When a six-pole generator rotor runs away to 1800 rpm, the long sides of its field coils bulge into the gaps between the poles. One of these parts in the middle of each gap has to stop them. Poles stand 60° apart. Each coil's flat flank lies 81 from its pole's centre plane and is usable from 160 to 213 from the shaft, measured along the pole. The coils are 360 long there, and each side pushes outward with about 9.4 kN in all.

Between the poles the steel core lies 140 from the shaft's axis and can be tapped; the rotor's rim is at 257. The coils carry 90 V and must not be bridged. Cooling air flows along the gap, so don't fill it. We need 240 a year.

The two flanks open outward at 60°, so a block with the same angle, drawn toward the shaft, bears on both coils at once. It is 26.6 wide at a radius of 185, 61.2 at 215, and 80 long. It touches each flank from 167 to 201, well inside the usable part. It leaves 140 of the gap's length free at each end, and air passes above and below it.

G10 laminate insulates and is strong in compression. The strip is bevelled once, then sawn to length and drilled, which suits 240 a year without a mould.

As a middle support the wedge takes about 5/8 of each coil side's push, 5.9 kN, or 2.1 MPa on its face. The two pushes and its own weight drive it outward with 5.9 + 1.4 = 7.3 kN. A 9 mm hole through its middle takes an M8 screw into the core, which sees 200 MPa.

The model, in build123d:

```python
"""Coil wedge. Drawn in between two field coils, which would bulge at runaway speed."""

from math import cos, radians, sin
from build123d import *

WRAP_T = 1
POLES = 6
POLE_W = 110
FIELD_COIL = (25, 63)
COIL_FLANK = POLE_W / 2 + WRAP_T + FIELD_COIL[0]
COIL_WEDGE = (185, 215)
COIL_WEDGE_L = 80
CLEARANCE = {4: 4.3, 5: 5.5, 6: 6.6, 8: 9, 10: 11, 12: 13.5, 16: 17.5, 20: 22}
UP_FROM = (Align.CENTER, Align.CENTER, Align.MIN)


def outline(points, plane=Plane.XY):
    """A closed sketch through points; a third number rounds that corner, or chamfers it if it is negative."""
    with BuildSketch(plane) as sketch:
        Polygon(*[p[:2] for p in points], align=None)
        for x, y, size in (p for p in points if any(p[2:])):
            (fillet if size > 0 else chamfer)(sketch.vertices().sort_by_distance((x, y, 0))[0], abs(size))
    return sketch.sketch


def rounds(places, d, start, end, plane=Plane.XY, mode=Mode.ADD):
    """Cylinders at places on a plane, from start to end along its normal."""
    with Locations(*[plane.location * Pos(x, y, min(start, end)) for x, y in places]):
        Cylinder(d / 2, abs(end - start), align=UP_FROM, mode=mode)


def holes(places, d, start, end, plane=Plane.XY):
    rounds(places, d, start, end, plane, Mode.SUBTRACT)


CENTRE = [(0, 0)]


def coil_wedge_section():
    half = radians(180 / POLES)
    side = [((r * sin(half) - COIL_FLANK) / cos(half), r) for r in COIL_WEDGE]
    return side + [(-y, r) for y, r in side[::-1]]


with BuildPart() as wedge:
    extrude(outline(coil_wedge_section(), Plane.YZ), COIL_WEDGE_L / 2, both=True)
    holes(CENTRE, CLEARANCE[8], *COIL_WEDGE)

result = wedge.part
```
